To tension a toothed belt, a fitter turns one M3 screw that draws this piece, and the belt clamp behind it, into the end of a carriage; two M3 set screws, 7 mm either side, then push back against the carriage to lock the setting. From the M3 screw's axis, the clamp offers end faces only beyond 10.5 mm each side, the belt's back passes 3.45 mm below, and the notch is 25.4 mm wide up to 0.7 mm below the axis, then 20 mm wide up to 3.5 mm above it. The belt pulls with up to 234 N, the screws are tightened to 0.5 N m, and 2,000 pieces a year are required.

Locking the screws against each other loads this small piece more than the belt does. At 0.5 N m each set screw pushes with about 830 N. That force at 7 mm bends the middle, where the hole leaves 2.6 mm of height by 4 mm of thickness: 5,800 / 6.9 = 840 MPa. The belt's pull, 117 N on each ear at 11.45 mm, bends it the same way and adds 1,340 / 6.9 = 190 MPa, which makes 1,030 MPa. That is beyond 6061-T6 or mild steel, so the plate is 42CrMo4, hardened to 38 HRC and blackened. At that hardness it yields at about 1,050 MPa, so it holds with little to spare, and the screws must not be tightened beyond 0.5 N m.

It is a flat outline, laser-cut from 4 mm sheet, then drilled and tapped before hardening.

The body is 19 x 6 mm, which passes 0.45 mm above the belt and 0.5 mm below the notch's roof. Two ears, 2 mm high, widen the foot to 24.8 mm and bear on the clamp 1.9 mm each side, at 117 / 3.8 = 31 MPa. The centre hole is 3.4 mm clear, and the set screws have 4 mm of thread.

CAD program (CadQuery, mm):

```python
"""Tension plate."""

import cadquery as cq

CLEAR = {2.5: 2.9, 3: 3.4, 4: 4.5, 5: 5.5}
LOCK_SCREW_Y = 7
PLATE_T, PLATE_W, PLATE_H, PLATE_EAR_W, PLATE_EAR_H = 4, 19, 6, 24.8, 2
SIDES = (-1, 1)


def mirrored(half):
    """A closed outline from its right half."""
    return half + [(-u, v) for u, v in reversed(half)]


def plate_outline():
    low, ear = -PLATE_H / 2, PLATE_EAR_H - PLATE_H / 2
    return mirrored([(PLATE_EAR_W / 2, low), (PLATE_EAR_W / 2, ear), (PLATE_W / 2, ear), (PLATE_W / 2, PLATE_H / 2)])


plate = (
    cq.Workplane("XY")
    .polyline(plate_outline())
    .close()
    .extrude(PLATE_T)
    .cut(cq.Workplane("XY").circle(CLEAR[3] / 2).extrude(PLATE_T))
    .cut(
        cq.Workplane("XY")
        .pushPoints([(s * LOCK_SCREW_Y, 0) for s in SIDES])
        .circle(3 / 2)
        .extrude(PLATE_T)
    )
)

result = plate
```
